- Job: the tread of a driven wheel on a hotel delivery robot, which also steers and brakes with it and turns on the spot.
- Datum: the wheel's axis and mid-plane.
- Rim: smooth aluminium, from 22.5 mm inboard to 26 mm outboard. Its diameter is 117 mm at the inboard end and shrinks outward by 1° a side.
- The axis must stand 70 mm above the floor.
- Room: fixed parts lie 32 mm from the mid-plane on both sides.
- Load: 120 N as a rule, 333 N at worst; 12 N m peak torque; 205 rpm.
- Floors: carpet, tile and wood, at times damp. Marks and noise annoy guests.
- Yearly need: 6000.

Grip and quiet running call for a soft tread, so I choose natural rubber, pressed and cured in a mould. It must be a non-marking grade, filled with silica, as the usual carbon black leaves streaks on tile and wood. The outside is 140 mm across, which leaves 11.5 to 12.3 mm of rubber over the tapered rim.

The bore follows the rim's 1° taper with 0.03 mm to spare all round for adhesive. That is the nominal gap: a moulded bore of this size may come out 0.7 mm wider or narrower in diameter. The gap can thus reach 0.38 mm, so the adhesive must be a flexible one that fills 0.5 mm. The tyre goes on from the small end and, at its nominal size, comes close to the rim only at the last moment, so it doesn't wipe the adhesive off. The tightest tyre rubs over the last 18 mm and wipes some of the adhesive off. Its stretch of under 1% adds little grip, so the film that stays must hold it. The bond is hardly loaded: 12 N m at a radius of 58 mm is 207 N, spread over about 16,000 mm². At 1 MPa, adhesive on 2% of that area would hold 320 N.

The tread is 45 mm wide. Its edges are rounded to 7 mm, because a sharp edge would dig into carpet when the robot turns on the spot. A groove 3 mm wide and 1.5 mm deep runs round the middle; two mould segments form it, as it lies across the draw.

The part in build123d (millimetres):

```python
"""Tyre."""

import math
from build123d import *

DRAFT = 1
SLOPE = math.tan(math.radians(DRAFT))
TYRE_D = 140
TYRE_W = 45
HUB_R = 58.5


def outline(corners, plane=Plane.XY):
    """A sketch through corners (u, v), or (u, v, radius) where one is rounded."""
    area = sum(a[0] * b[1] - b[0] * a[1] for a, b in zip(corners, [*corners[1:], corners[0]]))
    with BuildSketch(plane) as sketch:
        Polygon(*[c[:2] for c in (corners if area > 0 else corners[::-1])], align=None)
        for u, v, radius in [c for c in corners if len(c) > 2 and c[2] > 0]:
            fillet(sketch.vertices().sort_by_distance((u, v, 0))[0], radius)
    return sketch.sketch


def turned(corners, mode=Mode.ADD):
    """A body of revolution about z, from corners (radius, z)."""
    revolve(outline(corners, Plane.XZ), Axis.Z, mode=mode)


def hub_radius(z):
    return HUB_R - (z + TYRE_W / 2) * SLOPE


r, half = TYRE_D / 2, TYRE_W / 2
with BuildPart() as tyre:
    turned([(hub_radius(-half) + 0.03, -half), (r, -half, 7), (r, -1.5), (r - 1.5, -1), (r - 1.5, 1), (r, 1.5), (r, half, 7), (hub_radius(half) + 0.03, half)])

result = tyre.part
```
